Design the middle cover of a lifting vehicle's deck. Coordinates are across and along from the vehicle's centre, in mm.

It lies on the flat frame of a box 990 wide, between neighbouring covers whose seams are at -455 and +745. These pass through it:
- four lift guards, 63.5 across, at (±345, -405) and (±345, 655), and four columns, 34 across, at (±320, -325) and (±320, 575); all rise and fall
- four M12 eye bolts at (±245, -390) and (±245, 565)
- two M18 sensors at (-210, -240) and (86, 300)

A plastic bar 900 long lies along the middle, centred at (0, 45), with M5 threads underneath at ±130 and ±390 from its centre. Six M5 threads are wanted at (±96, -405), (±120, -405) and (±75, -100).

The frame's side beams lie 413 to 493 out, its front beam from -485 to -445, its rear beam from 715 to 775. Two more beams run lengthwise between front and rear, 225 to 265 out; the eye bolts screw into bosses in them. The cover is wiped down daily.

The frame carries the sheet, so it can be flat: 2 mm stainless 304, 990 × 1,199, laser-cut with a protective film on and then passivated. It stops 0.5 short of each seam line. Nothing needs a bend.

The holes for moving parts have about 4 mm of play all round: 72 for the guards and 42 for the columns. That lets the lift be adjusted sideways but leaves no gap for a finger.

The plastic bar grows more than steel does. Its two inner screws have round 5.5 mm holes, and the outer two have slots 8 long in the bar's direction, which give an M5 screw 1.5 each way.

Six 6.4 mm holes take press-in nuts for the spare threads, since 2 mm is too thin to tap M5 well. Eight 5.8 mm holes over the side and rear beams hold the sheet, with enough play to even out the seams.

The part in OpenSCAD (millimetres):

```openscad
// Deck top.

$fn = 96;

SKIN = 2;
SEAM = 0.5;
SKIN_HOLE_M5 = 5.8;  // ISO 273 coarse, so that the seams can be evened out
DECK_X = 495;
DECK_SEAMS = [-455, 745];
DECK_SCREW_X = 435;
DECK_TOP_SCREWS = [
    for (s = [-1, 1])
        for (p = [[DECK_SCREW_X, -380], [DECK_SCREW_X, 45], [DECK_SCREW_X, 500], [76, 730]])
            [s * p[0], p[1]]
];
DECK_BLANKS = [  // screws shut the threads for another carrier's stops
    for (s = [-1, 1])
        for (p = [[96, -405], [120, -405], [75, -100]])
            [s * p[0], p[1]]
];
CENTRE_BAR_Y = 45;
CENTRE_BAR_SCREWS = [for (y = [-390, -130, 130, 390]) [0, y]];  // from below
BAR_SLOT = 8;  // a bar's outer screws lie in slots, so that it can grow with warmth
EYE_X = 245;
EYES_Y = [-390, 565];  // the empty vehicle, 890 kg, is craned on upright legs under a spreader frame; with one leg slack, an eye carries 490 of its 1600 kg
EYES = [for (y = EYES_Y) for (s = [-1, 1]) [s * EYE_X, y]];
LOAD_SENSOR_AT = [-210, -240];
TAG_READER_AT = [86, 300];
DECK_SENSOR_D = 18;
FORK_Y = [-450, 700];
LIFT_Y = (FORK_Y[0] + FORK_Y[1]) / 2;
GUARD_D = 63.5;
GUARD_GAP = 4;
JACK_X = 345;
JACK_Y = 530;
COLUMN_AT = [-25, 80];
COLUMN_COLLAR = 34;
CLEAR_M5 = 5.5;
CLEAR_M12 = 13.5;
CLINCH_M5 = 6.4;  // shank of self-clinching nuts

JACKS = [
    for (end = [-1, 1])
        for (hand = [1, -1])
            [hand * JACK_X, LIFT_Y + end * JACK_Y]
];
COLUMNS = [
    for (end = [-1, 1])
        for (hand = [1, -1])
            [hand * (JACK_X + COLUMN_AT[0]), LIFT_Y + end * (JACK_Y - COLUMN_AT[1])]
];

// Outlines of round holes.
module holes(spots, d) {
    for (p = spots)
        translate(p) circle(d = d);
}

// The holes for a deck bar's inner screws, and the slots for its outer ones.
module bar_holes(spots, turn) {
    last = len(spots) - 1;
    holes([for (i = [1 : last - 1]) spots[i]], CLEAR_M5);
    for (p = [spots[0], spots[last]])
        translate(p) rotate(turn)
            hull()
                for (s = [-1, 1])
                    translate([s * (BAR_SLOT - CLEAR_M5) / 2, 0]) circle(d = CLEAR_M5);
}

linear_extrude(height = SKIN)
    difference() {
        translate([0, (DECK_SEAMS[0] + DECK_SEAMS[1]) / 2])
            square([2 * DECK_X, DECK_SEAMS[1] - DECK_SEAMS[0] - 2 * SEAM], center = true);
        holes(DECK_TOP_SCREWS, SKIN_HOLE_M5);
        translate([0, CENTRE_BAR_Y]) bar_holes(CENTRE_BAR_SCREWS, 90);
        holes(DECK_BLANKS, CLINCH_M5);
        holes(EYES, CLEAR_M12);
        holes([LOAD_SENSOR_AT, TAG_READER_AT], DECK_SENSOR_D + 0.5);
        holes(JACKS, round(GUARD_D) + 2 * GUARD_GAP);  // for the lift guards
        holes(COLUMNS, COLUMN_COLLAR + 2 * GUARD_GAP);
    }
```
